- Carries a thermal and a daylight camera on the tilt motor of a drone's gimbal.
- Datum: where the roll and tilt axes cross; x along the tilt axis towards the motor, y aft, z up.
- Motor flange: face at x = 17, a 3 mm pilot 2 mm long, four M2.5 threads on a 10.5 mm circle.
- Thermal camera: 44.5 mm square, base at z = −18.5, side at x = 11.55. M2 threads at x = −18.7 and −2.7, y = 1.
- Daylight camera's bracket: base at z = −18.5, from x = −51 to −33.5; screws at x = −42.5, y = ±7.
- Two 2.5 mm stop pins, 16.5 mm from the tilt axis, reach in to x = 13.5. Seen from straight down they stand 113.4° round by the front and 148.4° round by the rear. They must end travel at 60° up and 95° down.
- Load: 0.16 kg at three times its weight; 0.1 N m against a pin.
- 200 a year.

The load is under 5 N, so stiffness and fit decide. I mill an L in one piece from 6061: a joint in the corner could shift the cameras' aim.

The upright wall fills the space from x = 12 to 17. The thermal camera passes only 0.45 mm from it, so the four M2.5 screws are countersunk until their heads lie below the surface. Five millimetres of wall takes those heads and still leaves metal under them.

The wall is 24 mm wide because its edges are the stops. At 95° and at 60° an edge lies 12 mm from the axis and meets the pin's side. The peak torque presses there with 0.1 N m / 9.8 mm = 10 N. Round the axis the wall ends in a 12 mm radius, which turns clear of both pins.

The floor is 4.5 mm thick and the same 24 mm wide. It runs out to x = −51 under both cameras, with plain 2.4 mm holes for screws from below.

The part in CadQuery (millimetres):

```python
"""Cradle. Its origin is where the roll and tilt axes cross."""

from math import sqrt
import cadquery as cq

CLEAR = {2: 2.4, 2.5: 2.9, 3: 3.4}
FLUSH_D = 5.8
LEAD_IN = 0.3
TILT_FACE = 25.5
HUB_NEAR, HUB_T, HUB_R = 8.5, 5, 12
HUB_PCD = 10.5
G_PILOT_D = 3
CRADLE_END, CRADLE_T = -51, 4.5
CORE_X = -10.7
CORE_BOLT = 8
CRADLE_TOP = -18.5
POD_BOLTS = [(-42.5, -7), (-42.5, 7)]


def square(pitch, y=0):
    return [(i * pitch / 2, y + j * pitch / 2) for j in (-1, 1) for i in (-1, 1)]


def on_circle(d):
    return square(d / sqrt(2))


def hub_wall(length):
    """Screwed to a gimbal shaft's flange, which lies on z = 0; its arm runs along +y."""
    return (
        cq.Workplane("XY")
        .moveTo(-HUB_R, 0)
        .threePointArc((0, -HUB_R), (HUB_R, 0))
        .lineTo(HUB_R, length)
        .lineTo(-HUB_R, length)
        .close()
        .extrude(-HUB_T)
        .pushPoints([(0, 0)])
        .cskHole(G_PILOT_D + 0.02, G_PILOT_D + 2 * LEAD_IN, 90)
        .faces("<Z")
        .workplane(origin=(0, 0, -HUB_T))
        .pushPoints(on_circle(HUB_PCD))
        .cskHole(CLEAR[2.5], FLUSH_D, 90)
    )


CRADLE_WALL = TILT_FACE - HUB_NEAR
CRADLE_HUB = cq.Plane((CRADLE_WALL, 0, 0), (0, -1, 0), (1, 0, 0))
CRADLE_BOLTS = [(CORE_X + x, 1) for x in (-CORE_BOLT, CORE_BOLT)] + POD_BOLTS

under = CRADLE_TOP - CRADLE_T
floor = (
    cq.Workplane("XY", origin=(CRADLE_END, 0, under))
    .box(CRADLE_WALL - CRADLE_END, 2 * HUB_R, CRADLE_T, centered=(False, True, False))
    .edges("|Z and <X")
    .fillet(3)
)
cradle = (
    floor.union(cq.Workplane(obj=hub_wall(-under).val().moved(CRADLE_HUB.location)))
    .copyWorkplane(cq.Workplane("XY"))
    .pushPoints(CRADLE_BOLTS)
    .hole(CLEAR[2])
)

result = cradle
```
